A robot's folding mast stands in a fork made of two cheeks. This is the right one, 100 a year. Datum: the pivot axis and the fork's middle plane.

- The mast's tongue turns on an 8 mm pivot. Its friction washer runs 9.5 mm from the middle plane. The tongue's end has a radius of 19.5 mm; the link above is 40 mm deep and curves forward at a radius of 700 mm.
- Upright, the link leans 31° rearward at the pivot. From there the mast folds 90° forward and must stop at both ends.
- Outward from the washer face come a bonded lock ring (3 mm thick, twelve round lobes on a 14.7 mm radius), a sliding push ring (18.8 x 2.2 mm) and the pivot's head (24 mm across, 21 over flats, 2.5 mm thick), which must not turn. Outside the head an 18 mm cap moves the push ring through it, with 3.5 mm of travel.
- An aluminium sheet bracket lies 19 mm from the middle plane. M5 bolts cross at (-50, -40), (-18, -36) and (27, -36) mm, rearward and up being positive.
- The 3.2 mm mast cable rises between the cheeks, 13 mm behind the pivot axis, and is gripped at the bottom in a groove in the left cheek.
- This cheek alone takes 28 N m sideways from the mast.
- Visible from above; indoor use.

Stepped seats, a curved throat and thin walls would mean much milling from solid, so the cheek is investment cast in A356 and painted. I estimate about 120 MPa at the full side load. As cast the alloy yields near 90, so it is heat treated to T6, for about 185.

The metal stays where the load runs. Around the pivot's seats it reaches out to the bracket, to a radius of 20 mm at the top and 25 mm below. Elsewhere pockets from both sides leave a 3 mm web and a 3 mm rim. Each bolt passes through an 11.5 mm pillar that reaches the middle plane and meets the other cheek.

The throat is cut to the link's outline at both ends of its swing, so its walls are the stops. The lock ring's seat has twelve lobes with a 0.2 mm bond gap. Behind it come a 19.3 mm bore for the push ring and a seat with two flats, which keeps the pivot's head from turning.

CAD program (build123d, mm):

```python
"""Foot cheek right. x runs rearward, y up and z to the left; the pivot axis is at x 190, y 212, and the fork's middle plane at z = 0."""

from functools import cache
from math import cos, degrees, radians, tan
from build123d import *

FORK_HALF = 19
FOOT_AT, FOOT_LEAN = (190, 212), 31
LOWER = (700, 23)
LINK = (40, 30)
FOOT_FOLD = 90
FOOT_THIN = 58
KEY_D = 5
KEY_H = 3
RIB_T = 4
PILLAR_D = 11.5
KNUCKLE_R = 20
DISC_HALF = 21
MAST_CABLE = 3.2
CABLE_WAY = 4.4
CABLE_R = 14
CABLE_RISE = FOOT_AT[0] + CABLE_R - 1
CHEEK_EDGE = [(124, 160), (228, 160), (228, 238), (206, 238), (164, 204), (124, 183)]  # x, y
CHEEK_BOLTS = [(140, 172), (172, 176), (217, 176)]
CHEEK_POCKETS = [[(127, 163), (196, 163), (196, 188), (179, 190), (163, 200), (127, 181)], [(210, 163), (225, 163), (225, 226), (210, 200)]]
TONGUE = 9
WASHER_T = 0.5
FORK_PLAY = 0.3
CHEEK = TONGUE + WASHER_T
THROAT = (-CHEEK, CHEEK + FORK_PLAY)
TEETH = 12
LOBE_R = 14.7
RING_T = 3
BOND_GAP = 0.2
PUSH_D = 18.8
PUSH_T = 2.2
COLLAR = (24, 2.5)
COLLAR_FLATS = 21
PRESSURE_D, PRESSURE_T, PRESSURE_EAR, EAR_TURNS = 35, 3.04, (8, 22), (180, 0, 180)  # an ear keys the plate to the left cheek
DISC_SPRING = (23, 8.2, 6)
COLLAR_SEAT = CHEEK + RING_T + PUSH_T
RELEASE_FLANGE = 18


def along(link, run):
    """The frame on a link's centre line, so far from its lower hinge."""
    return Pos(-link[0], 0) * Rot(Z=degrees(run / link[0])) * Pos(link[0], 0)


FOOT_FLAT = Pos(*FOOT_AT) * Rot(Z=-FOOT_LEAN)
CUT, KEEP = Mode.SUBTRACT, Mode.INTERSECT


def rod(d, z0, z1, mode=Mode.ADD):
    """A round boss or hole between two heights, at each current location."""
    with Locations((0, 0, (z0 + z1) / 2)):
        Cylinder(d / 2, abs(z1 - z0), mode=mode)


def pad(sketch, z0, z1, mode=Mode.ADD, at=Pos()):
    """A sketch extruded between two heights."""
    extrude(at * Pos(Z=z0) * sketch, amount=z1 - z0, dir=Plane(at).z_dir, mode=mode)


def panel(w, h, r=0, at=(0, 0)):
    with BuildSketch() as sketch:
        with Locations(at):
            RectangleRounded(w, h, r) if r else Rectangle(w, h)
    return sketch.sketch


def window(half, y0, y1, r):
    return panel(2 * half, y1 - y0, r, (0, (y0 + y1) / 2))


def outline(points, r=0):
    with BuildSketch() as sketch:
        with BuildLine():
            Polyline(*points, close=True)
        make_face()
        if r:
            fillet(sketch.vertices(), r)
    return sketch.sketch


def polar(r, angle):
    return Vector(r, 0).rotate(Axis.Z, angle)


def sector(r0, r1, a0, a1):
    with BuildSketch() as sketch:
        with BuildLine():
            for r in (r0, r1):
                CenterArc((0, 0), r, a0, a1 - a0)
            for a in (a0, a1):
                Line(polar(r0, a), polar(r1, a))
        make_face()
    return sketch.sketch


def lobes(count, pitch_r, play=0):
    """Round teeth whose flanks stand radially on the pitch circle, so that torque doesn't cam them out."""
    step = 180 / count
    centre_r, r = pitch_r / cos(radians(step / 2)), pitch_r * tan(radians(step / 2))
    with BuildSketch() as sketch:
        with BuildLine():
            for k in range(2 * count):
                way, centre = (-1) ** k, polar(centre_r, k * step)
                size = r + way * play
                start, end = (centre + (polar(centre_r, (k + n) * step) - centre).normalized() * size for n in (-1, 1))
                ThreePointArc(start, polar(centre_r + way * size, k * step), end)
        make_face()
    return sketch.sketch


def collar_outline(play=0):
    with BuildSketch() as sketch:
        Circle(COLLAR[0] / 2 + play)
        Rectangle(COLLAR_FLATS + 2 * play, 2 * COLLAR[0], mode=KEEP)
    return sketch.sketch


def pressure_outline(play=0):
    wide, reach = PRESSURE_EAR
    with BuildSketch() as sketch:
        Circle(PRESSURE_D / 2 + play)
        add(window(wide / 2 + play, 0, reach + play, 1))
    return sketch.sketch


def band(link, deep, start, end, lane=0):
    """A stretch of a link's arc, seen from the side."""
    r = link[0]
    return Pos(-r, 0) * sector(r + lane - deep / 2, r + lane + deep / 2, degrees(start / r), degrees(end / r))


def cheek_seats(at, cap_d):
    """On the right cheek's outside: the pivot's head and the cap."""
    head = -COLLAR_SEAT - COLLAR[1]
    pad(collar_outline(0.15), head, -COLLAR_SEAT, CUT, at)
    with Locations(at):
        rod(max(cap_d + 1, COLLAR[0] + 0.5), -DISC_HALF, head, CUT)


def cheek_core(at, ear_turn):
    """Room for lock ring and push ring on the right, for pressure plate and disc springs on the left."""
    pad(lobes(TEETH, LOBE_R, BOND_GAP), -CHEEK - RING_T, 0, at=at)
    pad(pressure_outline(0.2), 0, THROAT[1] + PRESSURE_T + 0.1, at=at * Rot(Z=ear_turn))
    with Locations(at):
        rod(PUSH_D + 0.5, -COLLAR_SEAT, 0)
        rod(DISC_SPRING[0] + 0.8, 0, DISC_HALF + 1)


@cache
def fork_form():
    """Both cheeks as one solid, before the core is taken out. Both sides are pocketed behind the brackets."""
    with BuildSketch() as pocket:
        add(outline(CHEEK_EDGE))
        offset(amount=-3)
        with Locations(FOOT_AT):
            Circle(PRESSURE_EAR[1] + 3, mode=CUT)
        with Locations(*CHEEK_BOLTS):
            Circle(PILLAR_D / 2, mode=CUT)
    with BuildPart() as fork:
        pad(outline(CHEEK_EDGE, 2), -FORK_HALF, FORK_HALF)
        with Locations(FOOT_FLAT):
            rod(2 * KNUCKLE_R, -FORK_HALF, FORK_HALF)
        for side in (1, -1):
            pad(pocket.sketch, side * (CHEEK + 3), side * FORK_HALF, CUT)
        cheek_seats(FOOT_FLAT, RELEASE_FLANGE)
    return fork.part


@cache
def fork_core():
    """The throat, which stops the mast both ways, the pockets beside it, and the cable's way, which grips it at the bottom."""
    bottom = CHEEK_EDGE[0][1]
    with BuildPart() as core:
        for pocket in CHEEK_POCKETS:
            pad(outline(pocket, 2), -CHEEK, CHEEK)
        pad(panel(2 * PILLAR_D, PILLAR_D - 3, at=CHEEK_BOLTS[2]), -CHEEK, CHEEK, CUT)
        with Locations(*CHEEK_BOLTS):
            rod(PILLAR_D, -CHEEK, CHEEK, CUT)
            rod(5.2, -FORK_HALF, FORK_HALF)
        with Locations(FOOT_FLAT):
            rod(2 * KNUCKLE_R + 1, *THROAT)
        for fold in (0, FOOT_FOLD / 2, FOOT_FOLD):
            pad(band(LOWER, LINK[0] + 0.1, 0, FOOT_THIN), *THROAT, at=FOOT_FLAT * Rot(Z=fold))
        pad(window(CABLE_WAY, bottom + RIB_T, FOOT_AT[1], 0), *THROAT, at=Pos(X=CABLE_RISE))
        pad(window(MAST_CABLE / 2, bottom - 1, FOOT_AT[1], 0), 0, MAST_CABLE, at=Pos(X=CABLE_RISE))
        cheek_core(FOOT_FLAT, EAR_TURNS[0])
    return core.part


form = fork_form()
core = fork_core()
side = -1
link = None
keys = ()

with BuildPart() as half:
    add(form)
    add(core, mode=CUT)
    split(bisect_by=Plane.XY, keep=Keep.TOP if side > 0 else Keep.BOTTOM)
    for run, x in keys if side < 0 else ():
        with Locations(along(link, run) * Pos(X=x)):
            rod(KEY_D, 0, KEY_H - 1)
            with Locations((0, 0, KEY_H - 0.5)):
                Cone(KEY_D / 2, KEY_D / 2 - 0.5, 1)

result = half.part
```
